This is the right-hand outer wall of a machine's head. It keeps hands off heaters and live parts, and comes off only with tools. 150 are needed a year, for a clean room.

Datum: the deck's top for heights; depths run back from the cabinet's front edge.

- It stands against a base 25 high, whose edge has 3.3 holes, 18 deep, at height 20 and depths 70, 335 and 600, for 4.2 x 25 screws.
- The rear panel's lip takes M4 x 16 screws at depth 633, heights 245 and 455.
- The front face leans back 10° and passes depth 42.5 at height 27.5. The head ends at depth 650 and height 498.
- The polypropylene roof is 9.5 thick, flush with the top, and reaches 2.5 past this wall's inner face.
- A sprung frame inside comes within 3.5 of the inner face.
- 22 mm is free outward.

A flat wall with light loads, to be joined to a roof: polypropylene sheet, 9.5 thick, routed to outline. It insulates, needs no paint and can be welded to a polypropylene roof.

The front edge follows the 10° lean, from depth 38 at the foot to 125 at the top. The foot stops 1 mm above the deck, so the wall rests on its screws and not on an uneven joint.

Along the top of the inner face runs a rebate 2.5 deep and 9.5 high. It takes the roof's edge, sets the height and leaves 7 mm of wall outside. The rebate runs out at front and rear, so the cutter leaves no round corner in the way. The top outer edge is rounded to 3.

Five 4.8 holes serve both kinds of screw. With 9.5 of wall, the 25 mm screws go 15.5 into the base's 18 mm holes. The wall itself is flat inside, where the sprung frame needs its 3.5.

CAD program (OpenSCAD, mm):

```openscad
// Right shroud side, lying on its inner face: x is the depth, y the height above the deck's top, and z runs outward.
// STAND_TOP, DECK_TOP, HEAD_TOP, FACE_FOOT, SHROUD_SCREWS and REAR_SIDE_Z count heights from the floor, 905 below the deck's top.

$fn = 96;

eps = 0.01;

TAPPER_CLEAR = 4.8;

STAND_TOP = 920;
DECK_TOP = 905;
DADO = 2.5;
DADO_RUN = 6;
TILT = 10;
FACE_FOOT = [0, 42.5, 932.5];
BASE_FRONT = 27;
HEAD_BACK = 650;
HEAD_TOP = 1403;
SHROUD_T = 9.5;
SHROUD_ROUND = 3;
SHROUD_DADOS = [
    [[BASE_FRONT + 80, HEAD_BACK + DADO_RUN],
     [HEAD_TOP - DECK_TOP - SHROUD_T, HEAD_TOP - DECK_TOP + DADO_RUN]]
];
SHROUD_SCREWS = [for (y = [70, 335, 600]) [y, STAND_TOP + 5]];
REAR_Y = HEAD_BACK - 2;
REAR_SIDE_Z = [1150, 1360];

// Depth of the head's leaning front face at height z above the floor.
function face_y(z) = FACE_FOOT[1] + (z - FACE_FOOT[2]) * tan(TILT);

module holes(places, d, depth) {
    for (p = places)
        translate([p[0], p[1], -eps])
            cylinder(d = d, h = depth + 2 * eps);
}

// Routed housings for the edges of other panels.
module dados(grooves) {
    for (g = grooves)
        translate([g[0][0], g[1][0], -eps])
            cube([g[0][1] - g[0][0], g[1][1] - g[1][0], DADO + eps]);
}

// Waste outside the rounded upper edge, along x.
module edge_round(y, z, r, length) {
    translate([0, y - r, z - r])
        rotate([90, 0, 90])
            linear_extrude(length)
                difference() {
                    square(r + eps);
                    circle(r);
                }
}

module right_shroud_side() {
    high = HEAD_TOP - DECK_TOP;
    difference() {
        linear_extrude(SHROUD_T)
            polygon([
                [face_y(DECK_TOP + 1), 1],
                [HEAD_BACK, 1],
                [HEAD_BACK, high],
                [face_y(HEAD_TOP), high]
            ]);
        edge_round(high, SHROUD_T, SHROUD_ROUND, HEAD_BACK + 1);
        holes([
            for (p = concat(SHROUD_SCREWS, [for (z = REAR_SIDE_Z) [REAR_Y - 15, z]]))
                [p[0], p[1] - DECK_TOP]
        ], TAPPER_CLEAR, SHROUD_T);
        dados(SHROUD_DADOS);
    }
}

right_shroud_side();
```
